- Covers the roof of a robotic mower round its controls, and keeps the stop paddle's hinge pins down.
- Datum: x from the midline, y forward of the drive axle, z above the lawn, in mm.
- Roof recess: 1.2 deep, y -3.3 to 199.3, up to 83 each side, which leaves 0.3 round the panel. The roof's midline lies at z 208, 204 and 199 at y 14, 78 and 136.
- Height knob: 55 across at y 110, in a dish with floor z 197.5, radius 43 there, wall leaning out 25°.
- Keys: 8 across at x -16, 0 and 16, y 9; tops z 212.6, stroke 0.9.
- Paddle: half disc of radius 39.5 about y 26, swinging slightly forward. Its 4 mm pins lie at y 5, z 203, out to x ±43, and lift with 4 N. Its arms, x ±32 to 38.5, stop at z 206.5 with 10 N.
- Wells: 8.8 across at (±54, 50, 194) and (±46, 162, 180), each with a 6 x 1.5 O-ring and a 3.3 hole below.
- Sun and rain; 30,000 a year.

The panel lies in full sun, so it is moulded in ASA, 2 mm thick, following the roof. Round the knob it rises by 6 mm to a ridge, then turns down as a cone that lines the dish. A notch 8 mm wide in the front of the cone's foot lets rain out of the dish, under the panel.

Behind the paddle a raised plate passes the keys at z 211.2. They stand 1.4 proud, so a full stroke of 0.9 never sinks them below the surface. Left solid round the keys and along its sides, the plate would be about 3.5 to 5 mm thick there against the panel's 2, and its face would show sink marks. So it is hollowed from below to 2 mm, with a wall of 2 mm round its edge and collars 1.2 mm thick round the key holes. The paddle's opening is 0.8 larger all round, and its centre is moved 1 forward for the swing.

Two pegs end 0.2 above the hinge pins and keep them in their bearings. Two pads at z 206.5 stop the arms.

Four bosses of 6.4 mm reach into the wells and take screws from below, so no screw shows. Each ends in an 18° cone that leads the O-ring on, and two ribs keep the ring down.

CAD program (build123d, mm):

```python
"""Top panel."""

import math
from functools import cache
from itertools import accumulate
from build123d import *

DRAFT = 0.6
OVERHEAD = 220  # cutters and bosses start above the roof
PILOT = {2.2: 1.7, 2.9: 2.3, 3.5: 2.8, 4.2: 3.3}  # cored holes for thread-forming screws
BOSS = {2.2: 5, 2.9: 6.4, 3.5: 7.6, 4.2: 8.6}
SKIN = [(-122, 96, 325, 77, 117, 138, 168),
        (-118, 122, 316, 104, 114, 132, 167),
        (-110, 148, 300, 131, 111, 126, 164),
        (-100, 171, 275, 154, 105, 118, 158),
        (-88, 188, 246, 171, 96, 107, 147),
        (-70, 201, 215, 181, 85, 92, 132),
        (-38, 209, 184, 190, 69, 69, 117),
        (14, 208, 160, 195.5, 46, 46, 113),
        (78, 204, 136, 199, 18, 18, 110)]
TAIL_FULL, NOSE_FULL = 4.2, 2.15  # 2 is an ellipse, more is squarer
HIP = 0.225  # share of the length that the tail's curve takes
FLANK = ((0.25, 0), (0.5, 0.03), (0.67, 0.3), (0.84, 0.8))  # how the side swells from the wheel to the shoulder
SCOOP, SCOOP_Y, SCOOP_Z, SCOOP_BLEND = 4, 108, 99, 0.2  # the hollow round each wheel: depth, half axes about the axle, and the share of them that its edge takes
SILL_Z = 103.5
PANEL = [(0, -3), (28, -3), (50, 2), (62, 18), (72, 46), (81, 86), (82, 116), (73, 147), (57, 173), (32, 192), (0, 199)]
PANEL_T, PANEL_SUNK, PANEL_RIDGE, CREST_R = 2, 1.2, 6, 47
PANEL_SEATS = [(side * x, y, z) for side in (-1, 1) for x, y, z in ((54, 50, 194), (46, 162, 180))]
KEY_PLATE_X, KEY_PLATE_Y, KEY_PLATE_Z = 36, (-1.5, 28.2), (210.2, 213)  # the raised plate behind the stop paddle: half width; rear and front edge, and their heights
RING_CORD = 1.5
RING_LEAD, RING_LEAD_ANGLE = 1, 18  # the cone over which an O-ring is led in
RING_SEAT = RING_LEAD + RING_CORD + 0.1
KEYS = (-16, 0, 16)
KEY_Y = 9
KEY_D = 8
KEY_COLLAR = 1.2  # thickness of the collar round each key's hole
STOP_R = 39.5
STOP_CENTRE_Y = 26
STOP_REAR_Y = 29
STOP_AXIS_Y = 5
STOP_AXIS_Z = 203
STOP_PIN_D = 4
STOP_PIN_X = 43
STOP_ARM_X = (32, 38.5)
STOP_ARM_TOP = 206.5
CUTTER_Y = 110
DISH_R, DISH_Z, DISH_LEAN, DISH_LAND = 42, 197.5, 25, 0.9
WHEEL_R = 95
AXLE_Z = WHEEL_R


def slope(degrees):
    return math.tan(math.radians(degrees))


def polar(radius, degrees):
    return radius * math.cos(math.radians(degrees)), radius * math.sin(math.radians(degrees))


def across(axis, at):
    """The sketch plane square to an axis; its coordinates are (y, z), (x, z) or (x, y)."""
    return {"x": Plane.YZ.offset(at), "y": Plane.XZ.offset(-at), "z": Plane.XY.offset(at)}[axis]


def way(axis, length=1):
    return Vector(*(length * (axis == name) for name in "xyz"))


def outline(corners, radius=0):
    """A flat polygon with rounded corners."""
    face = Face(Wire.make_polygon([(*c, 0) for c in corners]))
    return face.fillet_2d(radius, face.vertices()) if radius else face


def prism(face, start, end, axis="z", draft=DRAFT):
    """The face at start, drawn along the axis to end and narrowing by the draft."""
    placed = across(axis, start) * (face if isinstance(face, Face) else outline(face))
    run = way(axis, end - start)
    if not draft:
        return Solid.extrude(placed, run)
    return Solid.extrude_taper(placed if placed.normal_at().dot(run) > 0 else -placed, run, draft)


def block(u0, u1, v0, v1, start, end, axis="z", radius=0, draft=DRAFT):
    return prism(outline([(u0, v0), (u1, v0), (u1, v1), (u0, v1)], radius), start, end, axis, draft)


def post(u, v, d, start, end, axis="z", draft=DRAFT):
    """Round, d across at start, narrowing toward end; a negative draft widens it."""
    foot = Plane(across(axis, start).from_local_coords((u, v)), z_dir=way(axis, end - start))
    length = abs(end - start)
    return Solid.make_cone(d / 2, d / 2 - length * slope(draft), length, foot) if draft else Solid.make_cylinder(d / 2, length, foot)


def hole(u, v, d, start, end, axis="z"):
    return post(u, v, d, start, end, axis, 0)


def pilot(u, v, screw, start, end, axis="z"):
    """The cored hole for a thread-forming screw that enters at start."""
    return post(u, v, PILOT[screw] + 0.1, start, end, axis)


def turned(profile, degrees=360):
    """A solid of revolution about z from its (radius, z) corners."""
    return Solid.revolve(Plane.XZ * outline(profile), degrees, Axis.Z)


def both(*solids):
    """The solids and their mirror images on the other side of the mower."""
    return [*solids, *(s.mirror(Plane.YZ) for s in solids)]


def rim_z(y):
    """Height of the sloping plane in which shell and chassis meet."""
    y0, z0, y1, z1 = SKIN[0][:4]
    return z0 + (z1 - z0) * (y - y0) / (y1 - y0)


def contour(row):
    """Points on the right half of one of the shell's contours, from tail to nose."""
    y0, z0, y1, z1, waist, shoulder, at = row
    hip = y0 + HIP * (y1 - y0)

    def quarter(half, start, tip, full, turns):
        rays = [polar(1, turn) for turn in turns]
        return [(half * s * k, start + (tip - start) * c * k) for c, s in rays for k in [(s ** full + abs(c) ** full) ** (-1 / full)]]

    plan = quarter(waist, hip, y0, TAIL_FULL, (0, 12, 24, 35, 45, 55, 66, 78, 90))
    plan += [(waist + (shoulder - waist) * swell, hip + (at - hip) * run) for run, swell in FLANK]
    plan += quarter(shoulder, at, y1, NOSE_FULL, range(90, -1, -15))
    return [Vector(x, y, z0 + (z1 - z0) * (y - y0) / (y1 - y0)) for x, y in plan]


def along(points, k):
    """The direction of a contour at its k-th point."""
    if k in (0, len(points) - 1):
        return Vector(-1 if k else 1, 0, 0)
    return ((points[k + 1] - points[k]).normalized() + (points[k] - points[k - 1]).normalized()).normalized()


def rim(out, above=0, level=None, points=None):
    """The shell's rim moved outward, at a height above the rim's plane or at a level."""
    points = points or contour(SKIN[0])
    moved = [p + along(points, k).cross(Vector(0, 0, 1)).normalized() * out for k, p in enumerate(points)]
    return [Vector(p.X, p.Y, rim_z(p.Y) + above if level is None else level) for p in moved]


def pace(count):
    """The parameters that all contours of so many points share."""
    points = contour(SKIN[2])
    parts = (count - 1) // (len(points) - 1)
    return [0, *accumulate((b - a).length / parts for a, b in zip(points, points[1:]) for _ in range(parts))]


def half_ring(points):
    run = pace(len(points))
    ends = [Vector(sign * (points[a] - points[b]).length / abs(run[a] - run[b]), 0, 0) for sign, a, b in ((1, 0, 1), (-1, -1, -2))]
    return Edge.make_spline(points, ends, parameters=run, scale=False)


def eased(share):
    share = min(max(share, 0), 1)
    return share * share * (3 - 2 * share)


def scooped(row):
    """A contour in finer steps, drawn in where it passes the wheel; the hollow runs out toward the rim."""
    def hollow(p):
        reach = math.hypot(p.Y / SCOOP_Y, (p.Z - AXLE_Z) / SCOOP_Z)
        return p - way("x", SCOOP * eased((1 - reach) / SCOOP_BLEND) * eased((p.Z - SILL_Z) / (SCOOP_Z - 20)))

    points = contour(row)
    curve = half_ring(points).geom_adaptor()
    return [hollow(Vector(curve.Value(u))) for u in pace(3 * len(points) - 2)]


def lofted(rings, ruled=False):
    """A symmetric solid through half contours, closed flat at the first and the last."""
    edges = [half_ring(points) for points in rings]
    sides = both(*Shell.make_loft([Wire([e]) for e in edges], ruled).faces())
    solid = Solid(Shell([*sides, *(Face(Wire(both(e))) for e in (edges[0], edges[-1]))]))
    return solid.fix()


def between(rows):
    """The rows, with one more on a smooth curve between each two."""
    ends = [[2 * a - b for a, b in zip(rows[0], rows[1])], *rows, [2 * a - b for a, b in zip(rows[-1], rows[-2])]]
    middles = [[(9 * (b + c) - a - d) / 16 for a, b, c, d in zip(*four)] for four in zip(ends, ends[1:], ends[2:], ends[3:])]
    return [*(row for pair in zip(rows, middles) for row in pair), rows[-1]]


@cache
def skin(depth=0):
    """The shell's outer form, or the room that lies depth inside it."""
    rings = [scooped(row) for row in between(between(SKIN))]
    if not depth:
        return lofted(rings)
    inner = [[p - along(ring, k).cross(rings[i + 1][k] - rings[i - 1][k]).normalized() * depth for k, p in enumerate(ring)] for i, ring in enumerate(rings[1:-1], 1)]
    return lofted([rim(-depth + 0.1, -1, points=rings[0]), *inner, [p - Vector(0, 0, depth) for p in rings[-1]]])


@cache
def roof(x, y):
    return max(point.Z for point, _ in skin().find_intersection_points(Axis((abs(x), y, 0), (0, 0, 1))))


def half_disc(grow, ahead=0):
    """The stop paddle's outline, grown all round; ahead gives its front room to swing."""
    with BuildSketch() as sketch:
        with Locations((0, STOP_CENTRE_Y + ahead)):
            Circle(STOP_R + grow)
        split(bisect_by=Plane.XZ.offset(grow - STOP_REAR_Y), keep=Keep.BOTTOM)
        fillet(sketch.vertices().group_by(Axis.Y)[0], max(2 + grow, 1.5))
    return sketch.face()


def panel_outline(grow):
    points = [Vector(*p) for p in PANEL]
    half = [(p + along(points, k).cross(Vector(0, 0, 1)) * grow) for k, p in enumerate(points)]
    return Face(Wire(both(Edge.make_spline(half, [(1, 0, 0), (-1, 0, 0)]))))


def panel_z(x, y):
    """The top panel's face: it follows the roof and rises to a ridge round the knob."""
    reach = math.hypot(x, y - CUTTER_Y)
    sine = (y - CUTTER_Y) / reach if reach else 0
    front, side, rear = PANEL[-1][1] - CUTTER_Y, max(PANEL)[0], CUTTER_Y - PANEL[0][1]
    edge = side + (front - rear) / 2 * sine + ((front + rear) / 2 - side) * sine ** 2
    out = min(max((reach - CREST_R) / (edge - CREST_R), 0), 1)
    return roof(x, y) + PANEL_T - PANEL_SUNK + 0.15 + PANEL_RIDGE * math.cos(out * math.pi / 2) ** 2


@cache
def panel_face():
    return Face.make_surface_from_array_of_points([[(x, y, panel_z(x, y)) for x in range(-88, 89, 8)] for y in range(-14, 211, 8)], tol=0.03)


def under_panel(depth):
    return Solid.extrude(panel_face().moved(Location((0, 0, -depth))), (0, 0, -60))


def dish_drain():
    """Rain leaves the knob's dish under the panel.."""
    return block(-4, 4, CUTTER_Y + DISH_R - 4, CUTTER_Y + DISH_R + 4, DISH_Z - 1, DISH_Z + 1.6)


def key_plate(depth):
    """All that lies depth or more under the key plate's sloping face."""
    (y0, y1), (z0, z1) = KEY_PLATE_Y, KEY_PLATE_Z
    return prism([(y0, 200), (y1 + 1, 200), (y1 + 1, z1 - depth), (y0, z0 - depth)], -60, 60, "x", 0)


def key_plate_hollow():
    """Leaves the key plate as thick as the panel, with a wall round its edge and a collar round each key's hole."""
    (y0, y1), half = KEY_PLATE_Y, KEY_PLATE_X - PANEL_T
    hollow = block(-half, half, y0 + PANEL_T, y1 - PANEL_T, 205, OVERHEAD) & key_plate(PANEL_T)
    return hollow - [post(x, KEY_Y, KEY_D + 0.6 + 2 * KEY_COLLAR, 204, OVERHEAD, draft=-DRAFT) for x in KEYS]


def panel_boss(x, y, z):
    """Its end is a cone, over which the O-ring is pushed on.."""
    r, high = BOSS[2.9] / 2, OVERHEAD - z
    return turned([(0, 0), (r - RING_LEAD * slope(RING_LEAD_ANGLE), 0), (r, RING_LEAD), (r + high * slope(DRAFT), high), (0, high)]).moved(Location((x, y, z)))


def dish_land():
    """Where the stop paddle's opening cuts through the dish's wall, this takes the feather edge off.."""
    def edge(x):
        y = STOP_CENTRE_Y + 1 + math.sqrt((STOP_R + 0.8) ** 2 - x ** 2)
        return Vector(x, DISH_Z + (math.hypot(x, CUTTER_Y - y) - DISH_LAND - (DISH_R - 1.4)) / slope(DISH_LEAN))

    line = Edge.make_spline([edge(x) for x in range(-18, 19, 3)])
    return prism(Face(Wire([line, Edge.make_line(line @ 1, line @ 0)])), STOP_CENTRE_Y + 30, CUTTER_Y - 30, "y", 0)


def dish_cove():
    """The round corner under the panel at the root of the dish's wall.."""
    def under(r, angle):
        x, y = polar(r, angle)
        return panel_z(x, CUTTER_Y + y) - PANEL_T

    sections, reach = [], PANEL_T
    for angle in range(-75, 256, 15):
        r = DISH_R
        for _ in range(4):
            z = under(r, angle)
            r = DISH_R + 0.8 + (z - DISH_Z - 0.1) * slope(DISH_LEAN)
        foot, tip = (r - 0.1 - reach * slope(DISH_LEAN), 0, z - reach), (r + reach, 0, under(r + reach, angle) + 0.1)
        section = Wire([Edge.make_three_point_arc(foot, (r + 0.2, 0, z - 0.5), tip), *Wire.make_polygon([tip, (r - 0.3, 0, z + 0.6), foot], False).edges()])
        sections.append(section.rotate(Axis.Z, angle).moved(Location((0, CUTTER_Y))))
    return Solid.make_loft(sections)


@cache
def make_top_panel():
    with BuildPart() as panel:
        add(Solid.extrude(panel_face(), (0, 0, -PANEL_T)))
        add(prism(panel_outline(0), 170, OVERHEAD, draft=0), mode=Mode.INTERSECT)
        add([post(0, CUTTER_Y, 2 * DISH_R + 1.6, DISH_Z + 0.1, OVERHEAD, draft=-DISH_LEAN) & under_panel(1), dish_cove(),
             *(panel_boss(*seat) & under_panel(1) for seat in PANEL_SEATS)])
        # two ribs on each boss keep its O-ring down in the well
        add([block(x - 4.1, x + 4.1, y - 0.7, y + 0.7, z + RING_SEAT, OVERHEAD, draft=-DRAFT) & under_panel(1) for x, y, z in PANEL_SEATS])
        add((block(-KEY_PLATE_X, KEY_PLATE_X, KEY_PLATE_Y[0], STOP_REAR_Y + 2, 207, OVERHEAD, radius=2, draft=1) & key_plate(0)) - under_panel(1))
        # pegs that keep the stop paddle's pins in their bearings, and pads that its arms rise against, clear of the key plate's hollow
        add(both(block(STOP_ARM_X[1] + 1.2, STOP_PIN_X, STOP_AXIS_Y - 1.6, STOP_AXIS_Y + 1.6, STOP_ARM_TOP + 2, STOP_AXIS_Z + STOP_PIN_D / 2 + 0.2),
                 block(STOP_ARM_X[0] + 2.5, STOP_ARM_X[1] - 1, STOP_REAR_Y - 5, STOP_REAR_Y - 1.5, STOP_ARM_TOP + 2, STOP_ARM_TOP)))
        add([post(0, CUTTER_Y, 2 * DISH_R - 2.8, DISH_Z, OVERHEAD, draft=-DISH_LEAN), prism(half_disc(0.8, 1), 195, OVERHEAD, draft=0), dish_land(), dish_drain(), key_plate_hollow(),
             *(hole(x, KEY_Y, KEY_D + 0.6, 200, OVERHEAD) for x in KEYS),
             *(pilot(x, y, 2.9, z, panel_z(x, y) - PANEL_T - 0.3) for x, y, z in PANEL_SEATS)], mode=Mode.SUBTRACT)
    return panel.part


under = Rotation(180, 0, 0)

result = make_top_panel()
```
